Behind the tank of an etching machine hangs a dry housing with the conveyor's gearmotor and 100 V terminals. Its floor must admit cooling air.

Datum: the outer face of the tank's rear wall, and the inner face of the housing's left side.

- Span the 400 mm between the two PVC sides.
- Enter a groove 2 mm deep in the PVC rear wall, and reach the removable rear cover, whose inner face is 143 mm from that wall.
- Carry two bonded cable clips with 20 x 20 mm pads, 55 mm from the wall, 160 and 300 mm from the left.
- Air leaves through about 2,800 mm² of slits high in the cover, beside the motor. The inlet should be no smaller.
- No finger may reach the live parts from below.
- Ferric chloride is handled nearby.
- 60 housings are built a year.

The floor meets PVC on three sides and must not corrode, so it is a PVC plate too, 5 mm thick and routed from sheet. It is 400 mm long and 145 mm deep: 143 mm to the cover and 2 mm in the groove, which holds it in place for welding.

Air enters through three slots, each 160 mm long and 6 mm wide. A finger does not pass a 6 mm slot. Together they open 3 × 952 = 2,857 mm², slightly more than the outlet in the cover, so the floor does not throttle the flow.

The slots lie 14 mm apart, middle to middle, which leaves bars of 8 mm between them. They are placed toward the cover. The first begins 91 mm from the tank's wall, while the cable clips end at 65 mm, so the clips have plain sheet to bond to and the cable does not lie over the inlet.

The part in build123d (millimetres):

```python
"""Housing floor. x = 0 is the inner face of the housing's left side; y = 0 is the bottom of the groove, 2 mm inside the outer face of the tank's wall."""

from build123d import *

CUT = Mode.SUBTRACT
WALL = 10
THIN = 5
SLIT, SLIT_PITCH = 6, 14  # width of the vents, which no finger passes, and their pitch
HOUSING_L = 420
HOUSING_D = 150
INLET_VENTS = (HOUSING_L / 2 - WALL, 110, 160, 3)


def span(u0, u1, v0, v1, r=0, grow=0, mode=Mode.ADD):
    """A rectangle between four edges, in the open sketch."""
    w, h = u1 - u0 + 2 * grow, v1 - v0 + 2 * grow
    with Locations(((u0 + u1) / 2, (v0 + v1) / 2)):
        RectangleRounded(w, h, r + grow, mode=mode) if r else Rectangle(w, h, mode=mode)


def vents(u, v, length, count):
    """Slots too narrow for a finger, in the open sketch."""
    with Locations(*[(u, w) for w in row(v, SLIT_PITCH, count)]):
        SlotOverall(length, SLIT, mode=CUT)


def row(middle, pitch, count):
    return [middle + (k - (count - 1) / 2) * pitch for k in range(count)]


length = HOUSING_L - 2 * WALL
width = HOUSING_D - THIN
thickness = THIN
slits = INLET_VENTS

with BuildPart() as sheet:
    with BuildSketch():
        span(0, length, 0, width)
        vents(*slits)
    extrude(amount=thickness)

result = sheet.part
```
